A deep-sea robot stows its arm in a recess on the port side of its belly, and water must not stream from there into the flooded body; this piece closes off the front stretch of the recess, and 20 are needed a year. With x aft from the nose, y to port and z up from the hull's centreline, the belly panel's opening has corners at (264, 56), (264, 92), (360, 106) and (420, 150), rounded by 12, 12, 60 and 20 mm, and runs aft along y 56 and y 150 to x 535, where the next liner begins. This outline is cut upward only to z −71. The panel's inner face lies near z −119 at the inboard edge (−109 at the front end) and rises past −71 at about y 132, so the opening ends there and not at y 150. Foam lies above z −66 and inboard of y 52, and two frames, at x 262 to 314 and x 519 to 551, are notched round the liner, up to z −67.5 and 4 mm outside the opening's outline. The arm, up to 64 mm thick, lies along y 97, z −119; ahead of x 431 it droops by 4°, and the hand passes about 10 mm below the panel's slanting outboard edge.

The liner carries no load, but its lower edge must follow a double-curved panel. Printing it in PA12 gives that edge directly, with 0.1 mm left for sealant, and needs no mould for 20 pieces a year. It is painted afterwards.

The wall is 3 mm and stands just outside the opening, so it bonds to the panel's inner face and takes nothing from the recess. The ceiling's underside is at z −71. The arm's top is at −119 + 32 = −87, which leaves 16 mm above it. The inboard wall at y 56 leaves 9 mm beside it, and 1 mm to the foam behind. The ceiling's top at −68 stays 2 mm under the foam, but only 0.5 mm under the notches in the frames.

Aft of about x 395 the outboard side needs no wall, because the hull curves up past the ceiling there. Ahead of that a wall follows the opening's slanting edge. The rear end is cut square at x 535 to meet the next liner.

The part in build123d (millimetres):

```python
"""Bay liner. Lines the recess, so that the water doesn't stream through the fairing. Here y runs to starboard, so the brief's y values are negative."""

import functools
import math
from bisect import bisect
from collections import namedtuple
from itertools import accumulate
from build123d import *

HULL = [(-4, 38, -36, 39, 2.1, 2.1, 2), (0, 67, -44, 47, 2.1, 2.1, 2), (8, 93, -53, 56, 2.1, 2.1, 2), (20, 113, -61, 66, 2.1, 2.1, 3),
        (45, 133, -73, 83, 2.1, 2.1, 3), (90, 147, -88, 105, 2.1, 2.1, 5), (160, 155, -105, 128, 2.1, 2.05, 7), (260, 160, -120, 149, 2.15, 2, 10),
        (400, 165, -129, 165, 2.15, 2.1, 12), (560, 167, -128, 172, 2.15, 2.25, 14), (720, 163, -121, 171, 2.15, 2.3, 14), (880, 153, -111, 163, 2.15, 2.3, 14),
        (1040, 134, -98, 146, 2.15, 2.25, 14), (1180, 111, -81, 121, 2.1, 2.15, 11), (1300, 86, -62, 94, 2.1, 2.1, 8), (1380, 64, -48, 70, 2.05, 2.05, 5),
        (1436, 41, -39, 43, 2, 2, 2)]
MIDDLE = (4, 14)
SKIN = 3
BOND = 0.1
NOSE_WALL = 26  # the solid front of the nose cap
SHOULDER = (714, -97, -119)
Drive = namedtuple("Drive", "ring case screw screws screw_circle race_in race_out stator air_gap lead flange_screw flange_circle dowel dowels dowel_circle "
                            "cup cup_screw cup_circle cup_pin pin_circle more_gear more_motor")
DRIVES = {11: Drive(ring=40, case=46, screw=2, screws=4, screw_circle=35.6, race_in=20, race_out=31, stator=30, air_gap=17, lead=11.5, flange_screw=3, flange_circle=15,
                    dowel=2, dowels=2, dowel_circle=17, cup=28.4, cup_screw=2.5, cup_circle=10.4, cup_pin=(2, 4), pin_circle=16, more_gear=0, more_motor=0),
          14: Drive(ring=50, case=56, screw=2.5, screws=4, screw_circle=45.4, race_in=30, race_out=41, stator=38, air_gap=24, lead=15.5, flange_screw=4, flange_circle=22,
                    dowel=3, dowels=2, dowel_circle=25, cup=35.6, cup_screw=3, cup_circle=14, cup_pin=(3, 6), pin_circle=24, more_gear=0, more_motor=0),
          17: Drive(ring=60, case=66, screw=2.5, screws=8, screw_circle=55.5, race_in=40, race_out=51, stator=48, air_gap=30, lead=17, flange_screw=4, flange_circle=22,
                    dowel=3, dowels=4, dowel_circle=26, cup=43, cup_screw=3, cup_circle=32, cup_pin=(3, 6), pin_circle=34, more_gear=1.5, more_motor=4)}
YAW_EARS = (104, 8)
BAY_CEILING, BAY_WELL, BAY_SPLIT = -71, 88, 535
BAY = [(264, -56, 12), (264, -92, 12), (360, -106, 60), (420, -150, 20), (SHOULDER[0], -150, 0), (SHOULDER[0], -56, 0)]


def section(x, y0, y1, z0, z1, n, mid, swell=(0, 1), count=12):
    """The outline across X at x: y0 to y1 wide at height mid, z0 to z1 high; n says how full it is above and below. swell: height and half width of a hump on top."""
    y, half, edges = (y0 + y1) / 2, (y1 - y0) / 2, []
    for high, power in zip((z1 - mid, z0 - mid), n):
        turns = [k * math.pi / 400 for k in range(401)]
        rise = [abs(math.sin(t)) ** (2 / power) if 0 < k < 400 else 0 for k, t in enumerate(turns)]
        fine = [Vector(x, y + half * math.copysign(abs(math.cos(t)) ** (2 / power), math.cos(t)), mid + high * r) for t, r in zip(turns, rise)]
        if high > 0:
            fine = [p + Vector(0, 0, swell[0] * max(0, 1 - abs((p.Y - y) / swell[1]) ** 1.8) ** 5) for p in fine]
        run = [0, *accumulate((b - a).length for a, b in zip(fine, fine[1:]))]
        spots = [(bisect(run, s := run[-1] * k / count) - 1, s) for k in range(1, count)]
        points = [fine[0], *(fine[i] + (fine[i + 1] - fine[i]) * ((s - run[i]) / (run[i + 1] - run[i])) for i, s in spots), fine[-1]]
        ways = [Vector(0, 0, way * high).normalized() * (run[-1] / count) for way in (1, -1)]
        edges.append(Edge.make_spline(points, ways, parameters=list(range(count + 1)), scale=False))
    return Wire(edges)


def even(rows, count=24):
    """Rows at even steps, on curves that pass through the given ones and never overshoot them."""
    steps = [math.hypot(b[0] - a[0], max(abs(v - u) for u, v in zip(a[1:4], b[1:4]))) for a, b in zip(rows, rows[1:])]
    rates = [[(v - u) / h for u, v in zip(a, b)] for a, b, h in zip(rows, rows[1:], steps)]
    slopes = [rates[0], *([2 * p * q / (p + q) if p * q > 0 else 0 for p, q in zip(a, b)] for a, b in zip(rates, rates[1:])), rates[-1]]
    out = []
    for i in range(count):
        s, k = i * sum(steps) / (count - 1), 0
        while k < len(steps) - 1 and s > steps[k]:
            s, k = s - steps[k], k + 1
        t, h = s / steps[k], steps[k]
        out.append([(1 + 2 * t) * (1 - t) ** 2 * a + t * (1 - t) ** 2 * h * p + t * t * (3 - 2 * t) * b + t * t * (t - 1) * h * q
                    for a, b, p, q in zip(rows[k], rows[k + 1], slopes[k], slopes[k + 1])])
    return out


@functools.cache
def skin(part, wall=0.0):
    """The smooth body of the hull, or what lies inside a wall of that thickness."""
    rows, wires = even(HULL[part[0]:part[1]]), []
    for k, (x, half, bottom, top, above, below, mid) in enumerate(rows):
        a, b = rows[max(k - 1, 0)], rows[min(k + 1, len(rows) - 1)]
        side, under, over = (wall * math.hypot(1, (b[i] - a[i]) / (b[0] - a[0])) for i in (1, 2, 3))
        if not wall or x > NOSE_WALL / 3:
            wires.append(section(x, side - half, half - side, bottom + under, top - over, (above, below), mid))
    return Solid.make_loft(wires)


def span(x, y=(-300, 300), z=(-300, 300)):
    """A block between the given limits."""
    return Solid.make_box(x[1] - x[0], y[1] - y[0], z[1] - z[0], Plane((x[0], y[0], z[0])))


def outline(points, grow=0.0):
    """A face from (x, y, corner radius) points."""
    with BuildSketch() as sketch:
        Polygon(*[p[:2] for p in points], align=None)
        for x, y, radius in points:
            if radius:
                fillet(sketch.vertices().sort_by_distance((x, y, 0))[0], radius)
        if grow:
            offset(amount=grow, kind=Kind.INTERSECTION)
    return sketch.sketch


def prism(sketch, on, low, high):
    """A sketch laid on a plane and drawn out between two heights above it."""
    return Solid.extrude(on.offset(low) * sketch.face(), on.z_dir * (high - low))


def bay_outline(grow=0.0):
    """Plan of the recess that the arm lies in: a trough, and a well for the shoulder to turn in."""
    with BuildSketch() as plan:
        add(outline(BAY))
        with Locations(SHOULDER[:2]):
            Circle(BAY_WELL)
        if grow:
            offset(amount=grow, kind=Kind.INTERSECTION)
    return plan.sketch


def ear_outline(grow=0.0):
    reach, radius = YAW_EARS[0] / 2, DRIVES[17].case / 2
    return outline([(s * x, s * y, r) for s in (1, -1) for x, y, r in ((reach, -19, 7), (reach, 19, 7), (0, radius + 1.7, radius))], grow)


x0 = 0
x1 = BAY_SPLIT

with BuildPart() as liner:
    add(prism(bay_outline(SKIN), Plane.XY, -200, BAY_CEILING + SKIN) & span((x0, x1)))
    add(skin(MIDDLE, SKIN + BOND), mode=Mode.INTERSECT)
    add(prism(bay_outline(), Plane.XY, -210, BAY_CEILING), mode=Mode.SUBTRACT)
    add(prism(ear_outline(1), Plane((*SHOULDER[:2], 0)), -100, 0), mode=Mode.SUBTRACT)
    add(span((SHOULDER[0] - 54, SHOULDER[0] + 54), (-200, SHOULDER[1] - 8)), mode=Mode.SUBTRACT)

result = liner.part
```
